A flexible ribbon cable follows a moving stage and has to be clamped just before it reaches a motor. The bracket stands on the stage's flat steel top, which has M3 threads 4 and 10 mm to the right of a guide rail's end. Taking that rail end, the screw row and the steel top as datum, the clamp is 18 x 6 mm, centred 4 right and 13.5 back, with its underside 24.5 up and M2 screws 6 to either side of its centre. The rail fills everything left of its end from 4 to 16 back, up to a height of 8, and a fixed wall stands 15 to the right. The load is only the cable's flexing, with quick reversals of the stage. Yearly need: 600.

The clamp sits higher and further back than the screws, so the bracket is a Z: a foot, an upright web and a shelf. Two bends in 1.5 mm steel make it, laser-cut first and zinc plated at the end. The cable's force is small, and 1.5 mm still gives the M2 screws nearly four turns of thread.

Foot and web are 13 wide, from 0.5 to 13.5 right of the rail's end. That clears the rail by 0.5 and the wall by 1.5. The clamp is wider than this, so the shelf alone has a tab that reaches 5 left of the rail's end, well above the rail.

The web stands about 6 behind the screw row, which leaves room for M3 heads and their lock washers before the bend begins. The foot's holes are 3.2, and the shelf's are tapped.

The part in CadQuery (millimetres):

```python
"""Ribbon bracket, drawn at its place in the product.

x runs to the right, y to the back and z up. The brief's datum lies at (80, 58, 126.5):
the rail's end, the screw row and the steel top.
"""

import cadquery as cq


def pair(middle, span):
    return middle - span / 2, middle + span / 2


SHEET = 1.5
DECK = 109.5
BRACKET_T = 4
GUIDE_H = 13
SADDLE = DECK + GUIDE_H
SHIFTER = (47, 99, 153)
LANE_X = 84
RIBBON_CLAMP = (18, 6, 3.5)
RIBBON_SPAN = 12
RIBBON_CLAMPS = (LANE_X, 208, DECK), (LANE_X, 71.5, SHIFTER[2] - 2)
RIBBON_SCREWS = [(x + dx, y, z) for x, y, z in RIBBON_CLAMPS for dx in pair(0, RIBBON_SPAN)]
BRACKET_X, BRACKET_Y = (80.5, 93.5), (54, 64, 75)
BRACKET_SCREWS = [(x, 58, SADDLE + BRACKET_T) for x in pair(sum(BRACKET_X) / 2, 6)]


def folded(near, web, far, low, high, t, r, span):
    """A sheet of thickness t, bent with inside radius r along a middle line."""
    h, outer = t / 2, r + t
    return (
        cq.Workplane("YZ", origin=(span[0], 0, 0))
        .moveTo(near, low - h)
        .lineTo(web + h - outer, low - h)
        .tangentArcPoint((outer, outer))
        .lineTo(web + h, high - h - r)
        .tangentArcPoint((r, r))
        .lineTo(far, high - h)
        .lineTo(far, high + h)
        .lineTo(web - h + outer, high + h)
        .tangentArcPoint((-outer, -outer))
        .lineTo(web - h, low + h + r)
        .tangentArcPoint((-r, -r))
        .lineTo(near, low + h)
        .close()
        .extrude(span[1] - span[0])
    )


def holes(points, d, depth):
    return cq.Workplane("XY").pushPoints(points).circle(d / 2).extrude(depth)


(near, web, far), low, high = BRACKET_Y, BRACKET_SCREWS[0][2] + SHEET / 2, RIBBON_CLAMPS[1][2] - SHEET / 2
tab = cq.Workplane("XY", origin=(LANE_X - RIBBON_CLAMP[0] / 2, far - 7, high - SHEET / 2)).box(
    RIBBON_CLAMP[0] / 2, 7, SHEET, centered=False
)
bracket = (
    folded(near, web, far, low, high, SHEET, SHEET, BRACKET_X)
    .union(tab)
    .cut(holes(BRACKET_SCREWS, 3.2, SHEET))
    .cut(holes(RIBBON_SCREWS[2:], 2, -SHEET))
)

result = bracket
```
